- Guides a heavy wooden body part into place as two people lower it, then keeps it there.
- It stands upright in two plywood sheets, together 24 mm thick, with a 9.1 mm hole. Datum: their top.
- The part above has a 9.5 mm hole, 24 mm deep from the datum.
- The people can't see the hole, and may be 2.5 mm off when they meet it.
- Sideways load once seated: 375 N.
- Bolts elsewhere hold the parts together; this one must let go freely at every service.
- Damp wood round it for years.
- 40 a year.

Blind lowering asks for a long point. The last 10 mm taper from 9 to 4 mm, so the tip enters a 9.5 mm hole up to 2.75 mm off centre and draws the part in. Below it, 10 mm of full diameter locates with 0.25 mm of play all round, loose enough to lift off again.

In total it stands 20 mm proud, 4 mm short of the hole's end, so it never carries the part. The other 24 mm are glued into both sheets, with a small chamfer for entry.

The 375 N press on 9 x 10 mm of wood with about 4 MPa, which plywood bears. Stainless 303 bar resists rust in damp wood, comes bright at size, and only has to be sawn and pointed.

The part in CadQuery (millimetres):

```python
"""Locating pin."""

import cadquery as cq

PLY = 12
LOCATOR_D = 9
LOCATOR_UP = 20
LOCATOR_TAPER = 10


def locator_profile():
    """z = 0 under the two sheets that it is glued in."""
    end = 2 * PLY + LOCATOR_UP
    return [(0, 0), (LOCATOR_D - 1, 0), (LOCATOR_D, 0.5), (LOCATOR_D, end - LOCATOR_TAPER), (LOCATOR_D - LOCATOR_TAPER / 2, end), (0, end)]


profile = locator_profile()

result = (
    cq.Workplane("XZ")
    .polyline([(d / 2, z) for d, z in profile])
    .close()
    .revolve(360, (0, 0, 0), (0, 1, 0))
)
```
